The frame above a gym's weight stack is carried by a short post on the top beam. Upwards it meets the underside of a level arm of 50 x 50 mm steel tube. Downwards, 104 mm below on the post's axis, it meets a 140 x 50 mm foot plate on the beam, which falls 20 degrees to the rear. Both joints are welded. The cable pulley on the arm pulls down with 1.86 kN, 85 mm to one side of the post's axis. 2,000 a year, for dry rooms.

With the pulley to one side, the post bends more than it is squeezed: 1.86 kN x 85 mm = 158 N·m. In 50 x 50 x 2 mm S235 tube, with 5.7 cm³ of section modulus, that is 28 MPa, and the direct load adds 5 MPa.

A smaller tube would also be strong enough. The 50 mm size matches the width of both the arm and the foot plate, so the side walls line up with the arm's.

The top is sawn square and the foot at 20 degrees, so the slope is taken up by the cut and the plate lies flat on the beam. The post is powder coated with the rest of the stack's head.

The model, in CadQuery:

```python
"""Head post, upside down: z runs down from the arm's underside, +y to the front."""

import math

import cadquery as cq

SQUARE = (50, 50, 2)
TALL = (50, 75, 2.5)
HALF, DEEP, CORNER = SQUARE[0] / 2, TALL[1] / 2, 4
PLATE = 5
STACK_Y = 1185
STACK_TOP = 1933
HEAD_PAD = 10
FALL, BEAM_FRONT = 20, (0, 231, 2070)

# The post runs down from the arm to the 5 mm foot plate, which lies on a 10 mm pad on the sloping beam.
slope = math.radians(FALL)
run = STACK_Y - BEAM_FRONT[1]
drop = BEAM_FRONT[2] - (STACK_TOP - 2 * HALF)
HEAD_POST = (run * math.sin(slope) - (DEEP + HEAD_PAD + PLATE)) / math.cos(slope) - drop


def tube(section, length):
    """Rectangular hollow stock along z."""
    w, h, wall = section
    bore = (
        cq.Workplane("XY")
        .rect(w - 2 * wall, h - 2 * wall)
        .extrude(length)
        .edges("|Z")
        .fillet(CORNER - wall)
    )
    return (
        cq.Workplane("XY")
        .rect(w, h)
        .extrude(length)
        .edges("|Z")
        .fillet(CORNER)
        .cut(bore)
    )


# The bevelled end falls toward +y.
reach = 2 * HALF
rise = reach * math.tan(slope)
bevel = (
    cq.Workplane("YZ")
    .polyline([
        (-reach, HEAD_POST + rise),
        (reach, HEAD_POST - rise),
        (reach, HEAD_POST + reach),
        (-reach, HEAD_POST + reach),
    ])
    .close()
    .extrude(reach, both=True)
)

result = tube(SQUARE, HEAD_POST + HALF).cut(bevel)
```
